Dust must stay out of a robot's elbow, where a moulded tail cover closes the open back of a cast housing.

- Housing rim: flat, 110 mm wide and 94 mm high in the middle, with corner radii of 16 mm above and 36 mm below; 4.5 mm wide. The casting's draft makes its top and bottom edges lean in by 1.2° from the middle to each side.
- Cover: wall 2.5 mm thick, flush with the rim's outside.
- Four screws inside the rim pull the cover onto collars, which leave a gap of 1.35 mm all round.
- The cover comes off for service, and the seal should stay in place meanwhile.
- Dry workshop air; no water jets.
- 400 a year.

The gap is fixed at 1.35 mm, so the seal has to fill it without pushing a thin cover out of shape. Closed-cell foam 2 mm thick does that: it is squeezed by (2 − 1.35) / 2 = 33%.

The ring is 3.9 mm wide. At the sides it starts 0.6 inside the housing's edge, so it doesn't stand out when squeezed, and it ends close to the rim's inner edge. Its top and bottom are cut straight: they start 1.1 and 0.9 inside at the middle, to stay within the leaning edges near the corners. The cover's wall presses on about the outer half, and on 1.4 at the middle of the top; the rest gives the adhesive more width on the casting, where the ring stays when the cover comes off.

The screws lie inside the rim, so the ring needs no holes or ears. It is cut flat from self-adhesive sheet.

CAD program (FreeCAD, mm):

```python
"""Elbow gasket, lying flat on z = 0: x runs across the rim and y up it. The origin is on the centre line, 57 below the rim."""

import FreeCAD as App
import Part
from FreeCAD import Vector

GASKET = 2
low, high, half, corner, belly = 57, 151, 55, 16, 36  # bottom, top, half width, upper and lower corners


def outline(inset):
    """A rounded plate, set in from the rim."""
    side = half - inset
    bottom = low + inset + 0.3
    top = high - inset - 0.5
    plate = Part.makeBox(2 * side, top - bottom, GASKET, Vector(-side, bottom, 0))
    for y, r in ((bottom, belly - inset), (top, corner - inset)):
        edges = [e for e in plate.Edges
                 if e.BoundBox.ZLength > GASKET / 2 and abs(e.CenterOfMass.y - y) < 0.01]
        plate = plate.makeFillet(r, edges)
    return plate


result = outline(0.6).cut(outline(4.5))
Part.show(result)
```
